- Carries two small peristaltic pumps, one above the other, in a wet bay.
- Datum: the bay's floor, the pumps' mounting plane, and the pumps' vertical midline.
- Pumps: 0.26 kg each, axes horizontal, 45.5 and 109.5 mm above the floor. Heads are 54 mm across, in front of the plane. Gearmotors, 37 mm across and up to 60 mm long, reach through it. Each has two ears with M3 holes 33 mm either side of its axis, with screws from the head's side.
- Floor: two M3 studs, 6.5 mm high, 13 mm behind the plane and 41 mm either side of the midline. Nuts go on from above once the pumps are fitted.
- Room: a wall 56 mm to one side of the midline; a cover 157 mm above the floor. On the other side a valve's motor, fitted after the pumps, comes to 34 mm from the midline. It starts 9 mm behind the plane and 46 mm above the floor, and hangs over one stud.
- Drips of acidified water must run off.
- Yearly: 300.

An upright sheet with a foot is all that two pumps of 0.26 kg need. I laser-cut it from 1.52 mm 5052 aluminium and make one bend; the alloy folds well and stands drips that run off.

Two windows of 37.5 mm let the gearmotors through, with 26.5 mm of sheet left between them. The holes beside them take pressed-in M3 nuts, because nobody can hold a loose nut behind a fitted pump.

The width of 96 mm comes from the studs. At 41 mm from the midline they lie 22 mm outside the motors, so a nut driver comes straight down past both pumps. The sheet runs 7 mm beyond them and stays clear of the side wall. It also passes 7 mm in front of the valve's motor, which hangs over one stud: the nuts go on before the valve is fitted, and that one comes off only once the valve is out. The foot is 20 mm deep, with 3.4 mm holes 13 mm from the mounting plane, well away from the bend.

The upright is 139.5 mm high, 30 mm above the upper pump's axis.

The part in CadQuery (millimetres):

```python
"""Pump bracket, in the housing's frame: the bay's floor is at z = 196.52, the mounting plane at x = -161.5 with the pumps' heads toward -x, the midline at y = 249."""

import cadquery as cq

SHEET, BEND = 1.52, 2  # covers and brackets
SHELF_Z = 195
TRAY_Z = SHELF_Z + SHEET  # floor of the side bay
PUMP_X = -161.5
PUMP_Y = 249
PUMP_ZS = (242, 306)
THREADS = {2: (0.4, 2.4), 2.5: (0.45, 2.9), 3: (0.5, 3.4), 4: (0.7, 4.5), 5: (0.8, 5.5), 6: (1, 6.6), 8: (1.25, 9)}
CLINCH_HOLE = {2.5: 4.2, 3: 4.2, 4: 5.4}
PUMP_FOOT = [(PUMP_X + 13, PUMP_Y + y) for y in (-41, 41)]
PUMP_SCREWS = [(PUMP_Y + y, z) for z in PUMP_ZS for y in (-33, 33)]

# The folded sheet, drawn in x and z
bracket = (
    cq.Workplane("XZ", origin=(0, PUMP_Y + 48, 0))
    .polyline([
        (PUMP_X, PUMP_ZS[1] + 30),
        (PUMP_X, TRAY_Z),
        (PUMP_X + 20, TRAY_Z),
        (PUMP_X + 20, TRAY_Z + SHEET),
        (PUMP_X + SHEET, TRAY_Z + SHEET),
        (PUMP_X + SHEET, PUMP_ZS[1] + 30),
    ])
    .close()
    .extrude(96)
)
bracket = bracket.edges(
    cq.selectors.NearestToPointSelector((PUMP_X + SHEET, PUMP_Y, TRAY_Z + SHEET))
).fillet(BEND)
bracket = bracket.edges(
    cq.selectors.NearestToPointSelector((PUMP_X, PUMP_Y, TRAY_Z))
).fillet(BEND + SHEET)

# Pump heads and their screws
mount = cq.Workplane("YZ", origin=(PUMP_X, 0, 0))
bracket = (
    bracket.copyWorkplane(mount)
    .pushPoints([(PUMP_Y, z) for z in PUMP_ZS])
    .circle(37.5 / 2)
    .cutBlind(SHEET)
)
bracket = (
    bracket.copyWorkplane(mount)
    .pushPoints(PUMP_SCREWS)
    .circle(CLINCH_HOLE[3] / 2)
    .cutBlind(SHEET)
)

# Screws in the foot
bracket = (
    bracket.copyWorkplane(cq.Workplane("XY", origin=(0, 0, TRAY_Z)))
    .pushPoints(PUMP_FOOT)
    .circle(THREADS[3][1] / 2)
    .cutBlind(SHEET)
)

result = bracket
```
